On a polisher's vertical head slide, the outer screws of the right-hand guide blocks need a hard seat on the soft aluminium slide plate. Please design that seat as one piece. Number: 20 a year.

The datum is the centre of the plate's front face; x points right, z up. The plate is 232 mm wide, 262 mm high and 20 mm thick, with plain 6.6 mm holes. Four M6 x 35 cap screws pass at x = 106.5 and z = -49, -9, 62 and 102 mm into the blocks behind, whose threads are 14 mm deep. A spindle housing on the same face reaches out to x = 79. Nothing may stand beyond the plate's edges, and the screw heads shouldn't stand proud, since cables and sleeves pass there.

At full polishing force each screw sees about 0.7 kN besides its preload. Spray and rinse water reach the place.

Four screw heads on bare aluminium would each press on a narrow ring. A single bar under all of them spreads that force along the plate. Stainless steel 304 suits the spray, and flat bar needs little milling.

The bar is 36 mm wide. It reaches from x = 80 to the plate's edge at 116, so it clears the spindle housing by 1 mm. It is as long as the plate, 262 mm.

Thickness follows from the screws. An M6 head is 6 mm high and sits in a counterbore 6.5 mm deep, half a millimetre below the surface. With 10 mm of bar, 3.5 mm remain under the head. With about 6 kN of preload and the 0.7 kN, the shear round a 10 mm head is 6,700 / (π × 10 × 3.5) = 61 MPa, about half the steel's shear yield. The screw then passes 3.5 mm of bar and 20 mm of plate, and has 11.5 mm left for the block's 14 mm thread.

The holes lie 8.5 mm outside the bar's middle. The front edges have a 1.5 mm chamfer, which spares sleeves and hands.

The part in build123d (millimetres):

```python
"""Right slide bar.

The origin is the middle of its back face, 98 mm to the right of the brief's datum.
x points right, y up (the brief's z), and z forward, away from the plate.
"""

from functools import cache
from build123d import *

CLEAR = {3: 3.4, 4: 4.5, 5: 5.5, 6: 6.6, 8: 9, 10: 11}
SINK = {3: 6.5, 4: 8, 5: 10, 6: 11, 8: 15, 10: 18}


def grid(xs, ys):
    return [(x, y) for x in xs for y in ys]


def four(x, y, about=(0, 0)):
    return grid((about[0] - x, about[0] + x), (about[1] - y, about[1] + y))


def span(middle, size):
    return (middle - size / 2, middle + size / 2)


GUIDE_20 = dict(rail=(20, 18), block=(74, 63, 30), holes=four(20, 26.5), thread=6, screw=5, sink=8.5)
LIFT_RAIL_XS = (-80, 80)
SLIDE_W = 232
SLIDE_H = 262
LIFT_BLOCK_ZS = (-29, 82)
BAR_W = 36
BAR_T = 10
CUT = Mode.SUBTRACT


def level(axis, at):
    return {"z": Plane.XY.offset(at), "y": Plane.XZ.offset(-at), "x": Plane.YZ.offset(at)}[axis]


def raised(sketch, between, axis, mode):
    extrude(sketch, amount=(between[1] - between[0]) * (-1 if axis == "y" else 1), dir=level(axis, 0).z_dir, mode=mode)


def block(u, v, between, r=0, axis="z", mode=Mode.ADD):
    with BuildSketch(level(axis, between[0])) as s:
        with Locations((sum(u) / 2, sum(v) / 2)):
            RectangleRounded(u[1] - u[0], v[1] - v[0], r) if r else Rectangle(u[1] - u[0], v[1] - v[0])
    raised(s.sketch, between, axis, mode)


def slab(size, between, r=0, at=(0, 0), axis="z", mode=Mode.ADD):
    block(span(at[0], size[0]), span(at[1], size[1]), between, r, axis, mode)


def rounds(d, between, points=((0, 0),), axis="z", mode=Mode.ADD):
    with BuildSketch(level(axis, between[0])) as s:
        with Locations(*points):
            Circle(d / 2)
    raised(s.sketch, between, axis, mode)


def holes(d, between, points=((0, 0),), axis="z"):
    rounds(d, between, points, axis, CUT)


def counterbored(d, through, sunk, points, axis="z"):
    """For a cap screw that enters at through[0]."""
    holes(CLEAR[d], through, points, axis)
    holes(SINK[d], (through[0], through[0] + (sunk if through[1] > through[0] else -sunk)), points, axis)


def top_edges(part):
    return part.faces().filter_by(Axis.Z).sort_by(Axis.Z)[-1].outer_wire().edges()


LIFT_BLOCK_HOLES = [(x + across, z + up) for x, z in grid(LIFT_RAIL_XS, LIFT_BLOCK_ZS) for up, across in GUIDE_20["holes"]]
OUTER_BLOCK_HOLES = [h for h in LIFT_BLOCK_HOLES if abs(h[0]) > LIFT_RAIL_XS[1]]
BAR_X = (SLIDE_W - BAR_W) / 2


def slide_bar():
    with BuildPart() as p:
        slab((BAR_W, SLIDE_H), (0, BAR_T), 2)
        chamfer(top_edges(p), 1.5)
        counterbored(6, (BAR_T, 0), 6.5, [(x - BAR_X, z) for x, z in OUTER_BLOCK_HOLES if x > 0])
    return p.part


@cache
def make_right_slide_bar():
    return slide_bar()


result = make_right_slide_bar()
```
